One pin is to serve three joints of a hand jack's pump linkage, so we need 12,000 a year.

Every joint has the same build: two outer plates, each 5 mm thick and 13 mm apart, with a 12 mm thick part between them. The holes are 8.0 mm or 8.2 mm. Measured from the outer face of the first plate, the second plate ends at 23 mm.

The hardest-worked joint carries 10.4 kN across the pin, from the middle part to both plates, at every pump stroke. The parts rock by up to 39° on the pin under load. The pins must not work out, yet a fitter has to be able to remove them with hand tools. Expect rain, salt and little grease.

Bending decides here. Each plate takes 5.2 kN, 6 mm from the middle of the half-load it answers: 5,200 x 6 = 31 N·m. On a 7.94 mm shank that is about 640 MPa, and mild steel would bend. So I turn the pin from 42CrMo4, harden and temper it to 40 HRC and grind the shank, which also resists wear from the rocking.

The 7.94 mm shank runs with 0.06 mm of play in the reamed holes. A head, 12.5 mm across and 2.5 mm thick, rests on the first plate. Past the second plate, 23.6 mm from the head, a groove 7 mm in diameter and 1.1 mm wide takes a stock E-clip, which comes off with a screwdriver. The end is chamfered to find the holes.

42CrMo4 rusts in rain and salt, so the head and the end are painted like the rest of the linkage, but only once the pin and its clip are in: the end is as thick as the shank and has to pass through the same holes. The shank stays bare, as 0.03 mm a side leaves no room for paint, and is greased when the pin goes in. Once that grease is gone the shank will rust, and the fitter may need a hammer and punch to drive it out.

CAD program (FreeCAD, mm):

```python
"""Pin."""

import FreeCAD as App
import Part
from FreeCAD import Vector

SOCKET_T = 5
CHEEK_GAP = 13
PIN_D = 8
PIN_PLAY = 0.06
PIN_HEAD_D = 12.5
PIN_HEAD_H = 2.5
SOCKET_W = CHEEK_GAP + 2 * SOCKET_T
PIN = [(PIN_D - 1, -SOCKET_W - 4), (PIN_D - PIN_PLAY, -SOCKET_W - 3.5), (PIN_D - PIN_PLAY, 0), (PIN_HEAD_D, 0), (PIN_HEAD_D, PIN_HEAD_H - 0.8), (PIN_HEAD_D - 1.6, PIN_HEAD_H)]
PIN_GROOVE = 7, -SOCKET_W - 1.7, 1.1  # DIN 6799-7


def spin(outline):
    """Revolves an outline of (diameter, z) about Z, solid to the axis."""
    points = [Vector(d / 2, 0, z) for d, z in outline]
    ends = [Vector(0, 0, points[-1].z), Vector(0, 0, points[0].z)]
    face = Part.Face(Part.makePolygon(points + ends + points[:1]))
    return face.revolve(Vector(0, 0, 0), Vector(0, 0, 1), 360)


def groove(d, z, width):
    """An outside groove, down to diameter d."""
    base = Vector(0, 0, z)
    return Part.makeCylinder(d / 2 + 5, width, base).cut(Part.makeCylinder(d / 2, width, base))


pin = spin(PIN).cut(groove(*PIN_GROOVE))

result = pin
Part.show(result)
```
